Each lid of a pool robot swings outward on two hinges low on the hull. This part carries those hinges. It also closes the gap under the lid, because the pump should draw its water through the floor inlets.

Origin mid-robot, x across, y negative toward the outside, z up; sizes in mm.

- Seat: flat, z = 79, from y = −123 to −139, between side walls at x = ±159.
- Screws from below, 4.2 thread-forming, at x = ±9.5 and ±129.5, y = −131. They reach z = 90 (inner pair) and 93 (outer pair).
- Hinge axis: y = −151, z = 104. The lid has two eyes round each of x = ±134.5, with a 4.0 gap between them.
- Hinge pins: 4 × 16, grooved in the middle, loose in the eyes.
- The shut lid's lower edge is at z = 92, close to y = −151.
- Load: 135 N upward at each hinge, when an open lid is pushed against its stop.
- Sun, pool water; 60,000 a year.

The hinges sit 12 mm outside the seat and need a stiff, straight carrier. I choose a Z-shaped rail in ASA, injection-moulded, since it lies in the sun.

Its foot is 2.5 mm thick and has four bosses for the screws. A riser lifts a 2.5 mm shelf, which runs out to y = −153 just under the lid's edge and closes the gap along nearly the whole width.

Two lugs arch over the shelf to the hinge axis. Each is 4.2 mm wide at the foot and about 3.7 mm at the pin, so it fits between the lid's eyes. The 4.0 mm hole lets the pin's grooved middle bite, while its plain ends turn in the eyes.

Where it rises beside the throat, the lug is about 12 mm deep. 135 N at 17 mm gives 2.3 N·m. The throat's radius is only 2.9 mm, so the stress crowds to the inside of the bend: reckoned as a curved beam, with the tension, it is about 50 MPa there, and ASA yields at about 45. As drawn, the lug is too weak. Before the rail is made, the lug must grow inward to 16 mm deep beside the throat, which the seat has room for, and the throat's radius must grow to 4 mm; that brings the stress down to about 33 MPa. Slides in the mould form the pin holes and the throats under the lugs.

The part in CadQuery (millimetres):

```python
"""Hinge rail. Carries the lid's hinge. Its shelf runs close under the lid's lower edge, so that the pump draws through the inlets."""

from math import asin, atan2, copysign, cos, hypot, pi, sin
import cadquery as cq

SHELL = 2.5  # wall of covers
DRAFT = 1
DEEP = 0.6  # draft of deep cores
PILOT = 3.3
BOSS = 8.5
CHASSIS_X = 159
TUB_Y = 122
FLANGE_Y, FLANGE_Z = 139, (74, 77)
RAIL_SCREWS, RAIL_SCREW_Y = (-129.5, -9.5, 9.5, 129.5), 131
HINGE_Y, HINGE_Z, HINGE_X = -151, 104, 134.5
HINGE_PIN_D = 4


def headings(circles):
    """The direction of each tangent from one circle (u, v, r) to the next; r is negative where the outline is hollow."""
    return [atan2(b[1] - a[1], b[0] - a[0]) - asin((b[2] - a[2]) / hypot(b[0] - a[0], b[1] - a[1])) for a, b in zip(circles, circles[1:] + circles[:1])]


def around(plane, circles):
    """The outline that runs anticlockwise round these circles, drawn on a workplane."""
    ways, arcs = headings(circles), []
    for k, (u, v, r) in enumerate(circles):
        turn = copysign((ways[k] - ways[k - 1]) * copysign(1, r) % (2 * pi), r)
        arcs.append([(u + r * sin(way), v - r * cos(way)) for way in (ways[k - 1], ways[k - 1] + turn / 2, ways[k - 1] + turn)])
    path = plane.moveTo(*arcs[-1][2])
    for start, middle, end in arcs:
        path = path.lineTo(*start).threePointArc(middle, end)
    return path.close()


RAIL_Z, SHELF_Z = FLANGE_Z[1] + 2, (89.4, 92)
RAIL_FACE = [(-FLANGE_Y, RAIL_Z), (-FLANGE_Y - 0.2, SHELF_Z[0])]  # under the shelf, as (y, z)

base, (under, top), half, back = RAIL_Z, SHELF_Z, CHASSIS_X - 0.2, -TUB_Y - 1
section = [(back, base), *RAIL_FACE, (-154, under), (-154, top - 0.2), (-136.8, top), (-136.6, base + SHELL), (back, base + SHELL)]
plan = [(half - 6, -153), (half, -146), (half, back + 1), (-half, back + 1), (-half, -146), (-half + 6, -153)]
lug = [(-FLANGE_Y + 1.5, base + 2, 1.5), (back - 2, base + 2, 1.5), (-134, 108, 3), (HINGE_Y, HINGE_Z, 4.6), (-142.6, 96.4, -2.9)]
screws = [(x, -RAIL_SCREW_Y) for x in RAIL_SCREWS]

ends = cq.Workplane("XY", origin=(0, 0, base)).polyline(plan).close().extrude(top + 1 - base, taper=DEEP)
rail = cq.Workplane("YZ").polyline(section).close().extrude(160, both=True).intersect(ends)

bosses = cq.Workplane("XY", origin=(0, 0, base + 1)).pushPoints(screws).circle(BOSS / 2).extrude(13, taper=DRAFT)
rail = rail.union(bosses)

for x in (HINGE_X, -HINGE_X):
    side = cq.Workplane("YZ", origin=(x, 0, 0))
    lug_width = cq.Workplane("XY", origin=(x, -140, base)).rect(4.2, 40).extrude(113 - base, taper=DEEP)
    pin = side.center(HINGE_Y, HINGE_Z).circle(HINGE_PIN_D / 2).extrude(3, both=True)
    rail = rail.union(around(side, lug).extrude(3, both=True).intersect(lug_width)).cut(pin)

pilots = cq.Workplane("XY", origin=(0, 0, base)).pushPoints(screws).circle(PILOT / 2).extrude(14, taper=DEEP)
result = rail.cut(pilots)
```
